In a three-jaw scroll chuck, each base jaw slides in the body, is driven by the scroll below and carries a top jaw. This one is for the first slot. Distances are from the chuck's axis with the jaw 0.8 mm short of fully in.
- Body: radius 118 mm; slot 16.05 mm wide, with a groove 24.2 mm wide and 5.1 mm high at its bottom.
- Scroll: spiral grooves 6.2 mm wide and 4 mm deep, 12 mm apart, with middles at 66.4, 78.4 mm and so on outward. Lead 24 mm; the smallest flank radius is about 65 mm.
- Top jaw: two M5 screws 16 mm apart, with a 6 x 2.7 mm cross tenon midway. It should fit in three places, 16 mm apart.
- Travel 55 mm outward.
- Grip: 670 N, up to 52 mm above the jaw's underside.
- Greased, with grit about. 600 a year.

The jaw slides under load in gritty grease, so it is milled from 16MnCr5 and case-hardened: a hard skin over a tough core.

The body is 16 mm wide and 12 mm high, with wings 24 mm across and 5 mm high that keep it in the groove. Gripping 52 mm up tips the jaw with 35 N m, and the wings take that. From 30 to 100 mm it is 70 mm long, so 33 mm is still in the body at full travel.

Five teeth stand below, 6 mm thick and 3.6 mm deep, at 42.4 to 90.4 mm; the inner two come into mesh as the jaw moves out. The groove's curvature changes along the spiral, so the outer flank has a 55 mm radius, smaller than any flank it meets, and the inner flank is flat. Neither bears on its corners. The curve is centred 3.8 mm to one side, to suit the spiral's slant.

Four M5 threads at 36, 52, 68 and 84 mm give the three places. A 3 mm deep cross slot between each pair takes the tenon, which carries the grip instead of the screws.

CAD program (build123d, mm):

```python
"""First base jaw."""

import math
from build123d import *

PITCH = {3: 0.5, 4: 0.7, 5: 0.8, 6: 1, 8: 1.25, 10: 1.5}
DRILL_POINT = 140
SCROLL_LEAD = 24
SCROLL_STARTS = 2
SCROLL_START_R = 66
SCROLL_PITCH = SCROLL_LEAD / SCROLL_STARTS
SCROLL_TURN = 84
JAW_W = 16
JAW_PLAY = 0.05
WING_W, WING_T, TOOTH_T, TOOTH_H, TOOTH_R = 24, 5, 6, 3.6, 55
BASE_JAW_FROM, JAW_END, BASE_JAW_H, JAW_HOLES, JAW_THREAD = 30, 100, 12, (36, 52, 68, 84), 8
TENON_W = 6
TENON_SLOT_DEPTH = 3
TENON_SLOTS = [(a + b) / 2 for a, b in zip(JAW_HOLES, JAW_HOLES[1:])]
JAW_ANGLES = (0, 120, 240)
TOP = (Align.CENTER, Align.CENTER, Align.MAX)


def half_section(points):
    """The section of a round piece, from (diameter, z) corners."""
    with BuildSketch(Plane.XZ) as section:
        Polygon(*[(d / 2, z) for d, z in points], align=None)
    return section.sketch


def drilled_depth(d, thread):
    return thread + 2 * PITCH[d]


def tapped_hole(d, thread):
    """A blind thread that runs down from z = 0, with its core hole and the drill's point."""
    core, depth = round(d - PITCH[d] + 0.01, 1), drilled_depth(d, thread)
    point = core / 2 / math.tan(math.radians(DRILL_POINT / 2))
    with BuildPart() as hole:
        revolve(half_section([(0, 0), (d, 0), (d, -thread), (core, -thread), (core, -depth), (0, -depth - point)]), Axis.Z)
    return hole.part


def jaw_teeth(number):
    """Each jaw meets the scroll a third of a lead further on. The teeth are flat inside and round outside, about the line that touches the involute's base circle."""
    first = (SCROLL_START_R + SCROLL_LEAD * (JAW_ANGLES[number - 1] - SCROLL_TURN) / 360 + SCROLL_PITCH / 2) % SCROLL_PITCH
    places = [x for x in (first + k * SCROLL_PITCH for k in range(10)) if BASE_JAW_FROM <= x - TOOTH_T / 2 and x + TOOTH_T / 2 <= JAW_END]
    with BuildSketch() as tooth:
        with Locations((TOOTH_T / 2 - TOOTH_R, SCROLL_LEAD / (2 * math.pi))):
            Circle(TOOTH_R)
        Rectangle(TOOTH_T, JAW_W - 4 * JAW_PLAY, mode=Mode.INTERSECT)
    with BuildSketch() as teeth:
        with Locations(*[(x, 0) for x in places]):
            add(tooth.sketch)
    return teeth.sketch


number = 1

with BuildPart() as jaw:
    with BuildSketch(Plane.YZ.offset(BASE_JAW_FROM)):
        Rectangle(WING_W, WING_T, align=(Align.CENTER, Align.MIN))
        Rectangle(JAW_W, BASE_JAW_H, align=(Align.CENTER, Align.MIN))
    extrude(amount=JAW_END - BASE_JAW_FROM)
    extrude(jaw_teeth(number), TOOTH_H, dir=(0, 0, -1))
    with Locations(*[(x, 0, BASE_JAW_H) for x in JAW_HOLES]):
        add(tapped_hole(5, JAW_THREAD), mode=Mode.SUBTRACT)
    with Locations(*[(x, 0, BASE_JAW_H) for x in TENON_SLOTS]):
        Box(TENON_W, WING_W, TENON_SLOT_DEPTH, align=TOP, mode=Mode.SUBTRACT)

result = jaw.part
```
